A lens's aperture is set by a flat steel ring behind the case, which must turn an iris ring inside it. Two of these parts link the rings through arc slots in the case floor.

- Floor: 2.5 mm thick. Slots: 4.0 mm wide, on a 40 mm radius, for 72° of travel.
- An M2 screw passes through a 2.1 mm hole in the steel ring, then through this part, into a tapped hole in the iris ring. It clamps all three solid.
- The two rings must keep 0.1 to 0.2 mm of total end play over the floor.
- The part must not rub on the slot.
- Load: about 3.5 N sideways on each, from a 5 N finger push at 56 mm radius.
- Dry outdoor use.
- 800 a year.

The part is a distance tube, and its length is what matters. The floor is 2.5 mm thick, so a length of 2.65 mm leaves 0.15 mm of end play once the screw is tight.

The bore is 2.1 mm, to pass the M2 screw. An outside diameter of 3.4 mm leaves 0.3 mm on each side in the 4.0 mm slot, so the tube stays clear even if the screw sits a little off centre. The wall is 0.65 mm, ample for screw clamping and a 3.5 N side load.

It is turned from free-cutting brass C360 bar, with bore and both ends finished on the lathe so that the ends are square. Tumbling takes off the burrs, which would otherwise hold the rings apart and upset the end play.

The part in FreeCAD (millimetres):

```python
"""Ring spacer."""

import FreeCAD as App
import Part
from FreeCAD import Vector

GAP = 0.05
FLOOR = 11.6
RING_T = 0.8
RING_Z = 8.2
SPACER_D = 3.4

d = SPACER_D
bore = 2.1
length = FLOOR + GAP - RING_Z - RING_T

result = Part.makeCylinder(d / 2, length).cut(Part.makeCylinder(bore / 2, length))
Part.show(result)
```
